The dark face of the toy robot holds both lit eyes. It is trapped when the two head shells close, so it gets no screws to the head.

Take the midpoint between the eyes as datum; the eye axes are 45.5 to each side. The shells' groove is 2.6 wide at their seam and narrows with the draft to 2.05 above and below each eye, with its floor at radius 26.5 round each eye and 16.5 above and below the middle. The shells' front lip hides all beyond radius 24.7 and height 14.7.

Each eye has a clear lens: a dome 30.6 across that stands 6 above a shoulder 33.8 across. The shoulder is 7.3 above an LED board, 1.6 thick, with holes 20.5 above and below the eye for 2.3 × 8 screws. The board must hold the lens in place. The eyes should look large and deep-set. Loads are only poking fingers. 100,000 a year.

One ABS moulding joins both eyes, so lenses, boards and face go into the head as a single unit.

The plate is 1.8 thick and 0.25 smaller all round than the groove's floor, so the shells close without forcing it. Small flats at both ends leave room for the gate, which the lip then hides.

Round each eye a conical cup, 46 across at the front and 5.8 deep, makes the eye look bigger than its lens. The lens looks through a 31 mm hole. Its shoulder is wider and can't follow, so a finger can't pull it out.

Two posts behind each eye, 4.6 across, carry the board 13 behind the plate's back. That leaves the lens 0.1 of play between board and cup: it is held, but not strained. The pilots are 8 deep and end short of the cup's surface. Three low bars fill the space between the eyes.

CAD program (FreeCAD, mm):

```python
"""Face plate."""

import FreeCAD as App
import Part
from FreeCAD import Vector
from math import radians, tan

THIN = 1.6
RIB_DRAFT = 0.6
PILOT_D = 1.84
PILOT_DEEP = 7.5
BOSS_D = 4.6
EYE_Y = 45.5
BARREL_R = 28.5
HEAD_WALL = 2
BRIDGE_HALF = 18.5
FACE_HALF = 71.3
FACE_THICK = 1.8
EYE_R, IRIS_R, EYE_DEEP, EYE_BOARD_AT, EYE_SCREW = 23, 15.5, 4, -13, 20.5


def lean(height, draft=RIB_DRAFT):
    """How far a drafted wall moves over that height."""
    return height * tan(radians(draft))


def slot(half, y, r, z):
    """A slot's outline along X at height z, with its end centres at -half and half."""
    a, b = Vector(-half, y - r, z), Vector(half, y - r, z)
    c, d = Vector(half, y + r, z), Vector(-half, y + r, z)
    return Part.Wire([
        Part.LineSegment(a, b).toShape(),
        Part.Arc(b, Vector(half + r, y, z), c).toShape(),
        Part.LineSegment(c, d).toShape(),
        Part.Arc(d, Vector(-half - r, y, z), a).toShape(),
    ])


def rib(half, y, wide, z0, z1, draft, edge):
    """A slot drawn from z0 to z1, narrowing by the draft, with its far edge rounded."""
    r = wide / 2
    body = Part.makeLoft([slot(half, y, r, z0), slot(half, y, r - lean(z1 - z0, draft), z1)], True, True)
    return body.makeFillet(edge, [e for e in body.Edges if e.CenterOfMass.z > z1 - 0.01])


def pilots(spots, mouth, end):
    """Cored pilots for tapping screws, with a lead-in."""
    r = PILOT_D / 2
    cores = []
    for x, y in spots:
        at = Vector(x, y, mouth)
        cores.append(Part.makeCone(r, r - lean(end - mouth), end - mouth, at))
        cores.append(Part.makeCone(r + 0.4, r + 0.4 - lean(0.5, 45), 0.5, at))
    return cores


EYES = [(-EYE_Y, 0), (EYE_Y, 0)]
EYE_SCREWS = [(x, s * EYE_SCREW) for x, _ in EYES for s in (-1, 1)]


def eye_cups(back=0):
    """The hollows round the eyes; with back, the same that much further in."""
    bottom = -EYE_DEEP - back
    top = FACE_THICK - back / 2
    return [Part.makeCone(IRIS_R + 2 + back / 2, EYE_R + back, top - bottom, Vector(x, y, bottom))
            for x, y in EYES]


def make_face_plate():
    inset = HEAD_WALL + 0.25
    bridge = BRIDGE_HALF - inset
    plate = Part.makeBox(2 * EYE_Y, 2 * bridge, FACE_THICK, Vector(-EYE_Y, -bridge, 0))
    plate = plate.multiFuse([Part.makeCylinder(BARREL_R - inset, FACE_THICK, Vector(x, y, 0)) for x, y in EYES])
    # flats that leave room for the gate
    plate = plate.common(Part.makeBox(2 * FACE_HALF, 2 * BARREL_R, FACE_THICK, Vector(-FACE_HALF, -BARREL_R, 0)))
    plate = plate.removeSplitter()

    bosses = [Part.makeCone(BOSS_D / 2, BOSS_D / 2 + lean(-EYE_BOARD_AT), -EYE_BOARD_AT, Vector(x, y, EYE_BOARD_AT))
              for x, y in EYE_SCREWS]
    plate = plate.multiFuse(eye_cups(THIN) + bosses).removeSplitter()

    irises = [Part.makeCylinder(IRIS_R, EYE_DEEP + THIN, Vector(x, y, -EYE_DEEP - THIN)) for x, y in EYES]
    for tool in eye_cups() + irises + pilots(EYE_SCREWS, EYE_BOARD_AT, EYE_BOARD_AT + PILOT_DEEP + 0.5):
        plate = plate.cut(tool)

    ribs = [rib(9, y, 2.4, FACE_THICK, FACE_THICK + 0.7, 5, 0.5) for y in (-5, 0, 5)]
    return plate.multiFuse(ribs).removeSplitter()


result = make_face_plate()
Part.show(result)
```
